We need a carrier for two round pictures that tumbles freely inside a clear toy ball. The ball is sealed for good after assembly, so the carrier can never be adjusted.

From the ball's centre, with x along the turning axis: each end has a bearing socket of 2.9 mm bore, whose floor is at x ±18.45 mm. The inner wall is 14.8 mm from the centre round the seam, which contains the axis, and 15.6 mm elsewhere. The pictures are self-adhesive card discs, 24 mm across and 0.5 mm thick, and should face opposite ways, each lying parallel to the axis of turning. The ball itself spins at up to five turns a second, and the carrier must keep turning by itself without scraping the wall. Weight is the only load. Quantity: 60,000 a year.

Two pictures back to back suggest a spool: two discs of 26.2 mm, 13 mm apart over their faces, joined by a web 1.3 mm thick. A solid drum would be heavy and would sink as it cools. With chamfered edges the corners sweep 14.5 mm, 0.3 mm inside the narrowest wall.

Each face is sunk by 0.5 mm over 24.3 mm, so the card lies flush and its edge is protected. The spindle is 2.6 mm thick, with 0.3 mm of play in its sockets. Collars of 3.8 mm, ending at 14.5 mm, take the end thrust on the ball's wall. The spindle's tips stop at 17.7 mm, 0.75 mm short of the socket floors, which leaves room for a gate stub on one tip.

I mould it in ABS, parted through web and spindle, with two slides for the sunk faces.

The model, in FreeCAD:

```python
"""Picture rotor. A spool on a spindle along X, with a sunk face for a label at each end."""

import FreeCAD as App
import Part
from FreeCAD import Vector

GATE_ROOM = 0.6  # for the stub of a gate that lies in a fit
SPINDLE_R = 1.3
SPINDLE_X = 18.3
SPINDLE_COLLAR_R, SPINDLE_COLLAR = 1.9, (12, 14.5)  # two collars locate the rotor in the ball
ROTOR_R, ROTOR_H, ROTOR_RIM, ROTOR_WEB, LABEL_R, LABEL_T = 13.1, 6.5, 1.6, 1.3, 12, 0.5


def lathe(points):
    """A solid about Z from (radius, height) corners."""
    corners = [Vector(r, 0, z) for r, z in points]
    section = Part.Face(Part.makePolygon(corners + corners[:1]))
    return section.revolve(Vector(0, 0, 0), Vector(0, 0, 1), 360)


end, (root, shoulder) = SPINDLE_X - GATE_ROOM, SPINDLE_COLLAR
waist = ROTOR_H - ROTOR_RIM

side = ROTOR_R + 1
corners = [(0, waist - 0.25), (side, waist), (side, ROTOR_H), (-side, ROTOR_H), (-side, waist)]
profile = [Vector(-side, y, z) for y, z in corners]
flange = Part.Face(Part.makePolygon(profile + profile[:1])).extrude(Vector(2 * side, 0, 0))
flange = flange.common(lathe([(0, 0), (ROTOR_R, 0), (ROTOR_R, ROTOR_H - 0.4), (ROTOR_R - 0.4, ROTOR_H), (0, ROTOR_H)]))
flange = flange.cut(Part.makeCylinder(LABEL_R + 0.15, 1, Vector(0, 0, ROTOR_H - LABEL_T)))

web_x, web_z = 2 * ROTOR_R - 2, 2 * waist + 1
web = Part.makeBox(web_x, ROTOR_WEB, web_z, Vector(-web_x / 2, -ROTOR_WEB / 2, -web_z / 2))

spindle = lathe([
    (0, -end), (SPINDLE_R - 0.3, -end), (SPINDLE_R, -end + 0.3),
    (SPINDLE_R, -shoulder), (SPINDLE_COLLAR_R, -shoulder), (SPINDLE_COLLAR_R, -root), (SPINDLE_R, -root),
    (SPINDLE_R, root), (SPINDLE_COLLAR_R, root), (SPINDLE_COLLAR_R, shoulder), (SPINDLE_R, shoulder),
    (SPINDLE_R, end - 0.3), (SPINDLE_R - 0.3, end), (0, end),
])
spindle.rotate(Vector(0, 0, 0), Vector(0, 1, 0), 90)

flanges = [flange, flange.mirror(Vector(0, 0, 0), Vector(0, 0, 1))]
result = web.multiFuse(flanges + [spindle]).removeSplitter()
Part.show(result)
```
